One pinion in the middle of a coil tong's beam moves both legs, each through a rack on its arm. Both racks are to be alike. Distances along the rack are from the leg's inner face.

- Pinion: module 6, 24 teeth, 20°, 28 wide. It meets the rack from 560 (shut) to 1,410 (open).
- The arm's side ends at 545. Between it and the beam's web there is 38.
- The arm has play: the rack may move 1.1 toward the pinion. A guide backs it, 112.2 from the pinion's axis.
- Force is 17 kN in running, and up to 42 kN if one leg jams.
- Two 18 mm limit switches must lose sight of the rack just before the stops: one 162 past the pinion at full opening, one 175 before it on the leg's side when shut.
- 40 a year.

The switches settle both ends. The rack starts at 400 and is 1,160 long, so at either stop its end has just cleared the switch. The first tooth gap is at 520 and the last at 1,538, which covers the pinion's whole way. The first 113 stay solid for fixing to the arm, with two M12 screws and a 16 dowel that takes the push.

It is 30 wide, 2 more than the pinion, and leaves room for a spacer against the arm. At 45 high it keeps 1.2 from the guide. The gaps are cut 0.8 wide of standard, so the rack can come 0.8 / (2 × tan 20°) = 1.1 closer before the teeth bind.

The wide gaps leave each tooth 0.8 thinner, so its form factor is about 0.43, not a standard rack's 0.484. With 42 kN on one tooth, its root sees about 42,000 / (28 × 6 × 0.43) = 581 N/mm². That calls for quenched and tempered 42CrMo4, with the teeth hardened after cutting.

The model, in CadQuery:

```python
"""Rack.

The origin is on the pitch line, in the middle of the first gap, 520 from the leg's inner face, and on the side toward the arm.
x runs away from the leg, y toward the pinion and z away from the arm.
"""

from math import pi, radians, tan
import cadquery as cq

RACK_M = 6
RACK_BACKLASH = 0.8
RACK_PITCH = pi * RACK_M
RACK_L, RACK_W, RACK_H, RACK_GAPS = 1160, 30, 45, 55
RACK_BLANK = 120  # from its end to the first gap
RACK_SCREW_X = (-100, -36)
RACK_DOWEL_X = -68
RACK_SCREW_Z = -10
HOB_CORNER = 0.2  # of the module
CLEARANCE = {3: 3.4, 4: 4.5, 5: 5.5, 6: 6.6, 8: 9, 10: 11, 12: 13.5, 16: 17.5, 20: 22}  # ISO 273 medium
RACK_SCREW_D = 12
RACK_DOWEL_D = 16

half, slope = RACK_PITCH / 4 + RACK_BACKLASH / 2, tan(radians(20))
top, root = half + RACK_M * slope, half - 1.25 * RACK_M * slope
bottom = -1.25 * RACK_M

outline = [(-RACK_BLANK, RACK_M - RACK_H), (-RACK_BLANK, RACK_M)]
for k in range(RACK_GAPS):
    x = k * RACK_PITCH
    outline += [(x - top, RACK_M), (x - root, bottom), (x + root, bottom), (x + top, RACK_M)]
outline += [(RACK_L - RACK_BLANK, RACK_M), (RACK_L - RACK_BLANK, RACK_M - RACK_H)]

rack = (
    cq.Workplane("XY")
    .polyline(outline)
    .close()
    .extrude(RACK_W)
    .edges("|Z")
    .edges(cq.selectors.BoxSelector((-RACK_BLANK, bottom - 0.5, 0), (RACK_L, bottom + 0.5, RACK_W)))
    .fillet(HOB_CORNER * RACK_M)
)
rack = (
    rack.faces(">Z")
    .workplane(origin=(0, 0, RACK_W))
    .pushPoints([(x, RACK_SCREW_Z) for x in RACK_SCREW_X])
    .cskHole(CLEARANCE[RACK_SCREW_D], 2.24 * RACK_SCREW_D, 90)
    .faces(">Z")
    .workplane(origin=(0, 0, RACK_W))
    .pushPoints([(RACK_DOWEL_X, RACK_SCREW_Z)])
    .hole(RACK_DOWEL_D)
)

result = rack
```
